A pool robot's filter basket has walls of fine mesh. This piece carries the mesh of one long wall.

- Mesh: polypropylene cloth, 0.3 mm thick, to be welded on. It faces the dirt inside the basket and must rinse clean.
- Corner posts: faces 191 mm apart, with facing grooves 3 mm deep and 3.6 mm wide. The piece slides in from above.
- Top and bottom frames: 169 mm apart. Each has a lip, 5 mm high, just outside the groove's outer flank, for the piece to lean on.
- Keeper of the door's hook: on the bottom frame, at the middle of one of the two long walls. It is 22 mm wide and, with the hook on it, 25 mm high, and begins 5.5 mm outward of the groove's inner flank.
- With the piece midway in the play of its grooves, nothing may stand more than 8.3 mm outward of the groove's inner flank.
- Load: 11 kPa outward when the mesh is blocked.
- As much open area as the load allows.
- Chlorinated water, 30 °C.
- 120,000 a year.

The cloth is polypropylene, so a polypropylene grid welds to it. I add 30% glass for stiffness and mould it flat.

The frame is 195.8 x 168.6 x 3 mm. That leaves 0.6 mm at each side in the grooves, where the remains of the gate can stand. Twenty-one windows of 23.4 x 49.5 mm give the open area, and the inner face is flat, so dirt has no edges to catch on.

A blocked mesh decides the depth. Each upright bar carries a strip 26.4 mm wide over 159 mm between the lips: 0.29 N/mm × 159² / 8 = 920 N mm. A plain bar of 3 x 3 mm would see about 200 MPa and break. With a rib behind it to a depth of 7.8 mm the stress is about 36 MPa.

Six upright ribs and two cross ribs stand on the outer face. They stop short of the edges, clear of lips and grooves, and the whole depth stays inside the 8.3 mm limit. The middle two upright ribs leave 24 mm between them, which clears the 22 mm keeper even with the piece pushed 0.6 mm to one side.

CAD program (CadQuery, mm):

```python
"""Long grid, drawn lying flat: y is up in the basket and z points outward; z = 0 is the inner face, which takes the mesh."""

import cadquery as cq

DRAFT = 1
PILLAR_X = 102
PILLAR_W = 13
PILLAR_Z = 41
PILLAR_TOP = 210
PANEL_T = 3
GROOVE = 3
GRID_RIB = 7.8
FRAME_LIP = 5
GATE_ROOM = 0.6  # beside a panel, in the pillar's groove, for the vestige of its gate


def panel_size(span):
    return 2 * span - PILLAR_W + 2 * (GROOVE - GATE_ROOM), PILLAR_TOP - PILLAR_Z - 0.4


span = PILLAR_X
columns = 7

width, height = panel_size(span)
across_pitch, up_pitch = (width - 11) / columns, (height - 11) / 3

openings = (
    cq.Workplane("XY")
    .rarray(across_pitch, up_pitch, columns, 3)
    .rect(across_pitch - 3, up_pitch - 3)
    .extrude(PANEL_T)
    .edges("|Z")
    .fillet(2)
)
upright_ribs = (
    cq.Workplane("XY", origin=(0, 0, PANEL_T))
    .rarray(across_pitch, 1, columns - 1, 1)
    .rect(2.4, height - 2 * FRAME_LIP - 1)
    .extrude(GRID_RIB - PANEL_T, taper=DRAFT)
)
level_ribs = (
    cq.Workplane("XY", origin=(0, 0, PANEL_T))
    .rarray(1, up_pitch, 1, 2)
    .rect(width - 2 * GROOVE - 1, 2.4)
    .extrude(GRID_RIB - PANEL_T, taper=DRAFT)
)
grid = (
    cq.Workplane("XY")
    .rect(width, height)
    .extrude(PANEL_T)
    .cut(openings)
    .union(upright_ribs)
    .union(level_ribs)
)

result = grid
```
